Design the plate that carries the front axial air film of a 15,000 rpm spindle. Its rear face is the datum.

That face bears on the end of a steel shaft, 36 mm across with a 16 mm bore. Further out, from 37 mm, it runs 9 µm from a fixed sleeve of 420 steel. The film pushes with about 100 N. The hub lies against the front, 7 mm ahead of the datum, and centres the plate on an 18.01 mm seat without play. Six M2.5 hub screws on a 29 mm circle pass through. A fixed seal ring with a 50.1 mm bore surrounds the plate.

For balancing, a key reaches it radially through a 3.2 mm port, 3.5 mm ahead of the datum, and about 4 g mm of correction is needed in any of six directions. Air is dry and clean. Yearly need: 200.

One face does two jobs: it seats on the shaft and bounds the film. If it is a single plane, the film depends only on the lengths of shaft and sleeve. I therefore grind it in one pass and lap it flat to 1 µm.

The steel is 420, like the sleeve, so both grow alike. The plate is turned, drilled and tapped soft, hardened to 50 HRC for landings, then ground on both faces and in the bore.

The diameter is 49.5 mm, which leaves 0.3 mm to the seal ring. The 18 mm bore is 0.01 mm tight on the hub's seat. Six 2.9 mm holes on a 29 mm circle let the hub's screws through into the shaft.

Between them, six radial M3 threads sit at mid-thickness with 2 mm of steel on either side. An M3 × 6 set screw there weighs about 0.22 g at 20 mm radius, which gives 4.4 g mm. At 15,000 rpm it is thrown outward with about 11 N and has nothing to tighten against, so each screw must sit below the rim and be fixed with wicking thread lock, cured before the spindle runs at speed.

The part in FreeCAD (millimetres):

```python
"""Front thrust plate. Z runs rearward from the hub's side; the datum, the rear face, is at z = 7."""

from math import cos, radians, sin, tan

import FreeCAD as App
import Part
from FreeCAD import Vector

PITCH = {3: 0.5}
CLEAR = {2.5: 2.9}
DRILL_POINT = 140
EDGE = 0.3
LEAD_IN = 0.5
BOLT_CIRCLE = 29
BOLTS = 6
THRUST_D = 49.5
FRONT_THRUST_T = 7
PLATE_BORE_D = 18
BALANCE_D = 3
BALANCE_TAP_L = 9
OVERRUN = 1  # how far the hole tools stand out of the plate
BOLT_ANGLES = [k * 360 / BOLTS for k in range(BOLTS)]
BETWEEN_BOLTS = [a + 180 / BOLTS for a in BOLT_ANGLES]


def polar(d, angles):
    """Points on a circle of diameter d."""
    return [(d / 2 * cos(radians(a)), d / 2 * sin(radians(a))) for a in angles]


BOLT_HOLES = polar(BOLT_CIRCLE, BOLT_ANGLES)


def chamfered(corners):
    """The points of a closed turned section, given as (diameter, z, chamfer), with its chamfers cut."""
    points, out = [Vector(c[0] / 2, 0, c[1]) for c in corners], []
    for k, corner in enumerate(corners):
        p, size = points[k], corner[2] if len(corner) > 2 else 0
        if size:
            for q in (points[k - 1], points[(k + 1) % len(points)]):
                out.append(p + (q - p).normalize() * size)
        else:
            out.append(p)
    return out


def turned(corners):
    """A turned piece, its section revolved about Z."""
    points = chamfered(corners)
    section = Part.Face(Part.makePolygon(points + [points[0]]))
    return section.revolve(Vector(0, 0, 0), Vector(0, 0, 1), 360)


def drilled(d, depth, mouth_d, mouth_l, point=DRILL_POINT):
    """A blind hole that runs down from z = 0 to the drill's point, with a tapped or reamed mouth."""
    return turned([
        (0, OVERRUN),
        (mouth_d, OVERRUN),
        (mouth_d, -mouth_l),
        (d, -mouth_l),
        (d, -depth),
        (0, -depth - d / 2 / tan(radians(point / 2))),
    ])


def tapped(d, depth):
    """A blind thread, drilled three pitches deeper."""
    return drilled(d - PITCH[d], depth + 3 * PITCH[d], d, depth)


def on_side(r, z, angle):
    """A place that looks outward from the axis."""
    turn = App.Placement(Vector(0, 0, 0), App.Rotation(Vector(0, 0, 1), angle))
    return turn * App.Placement(Vector(r, 0, z), App.Rotation(Vector(0, 1, 0), 90))


FRONT_THRUST = [(PLATE_BORE_D, 0, LEAD_IN), (THRUST_D, 0, EDGE), (THRUST_D, FRONT_THRUST_T, EDGE), (PLATE_BORE_D, FRONT_THRUST_T, LEAD_IN)]

plate = turned(FRONT_THRUST)
for x, y in BOLT_HOLES:
    plate = plate.cut(Part.makeCylinder(CLEAR[2.5] / 2, FRONT_THRUST_T + 2 * OVERRUN, Vector(x, y, -OVERRUN)))

balance_hole = tapped(BALANCE_D, BALANCE_TAP_L)
for a in BETWEEN_BOLTS:
    place = on_side(THRUST_D / 2, FRONT_THRUST_T / 2, a)
    plate = plate.cut(balance_hole.transformed(place.toMatrix()))

result = plate
Part.show(result)
```
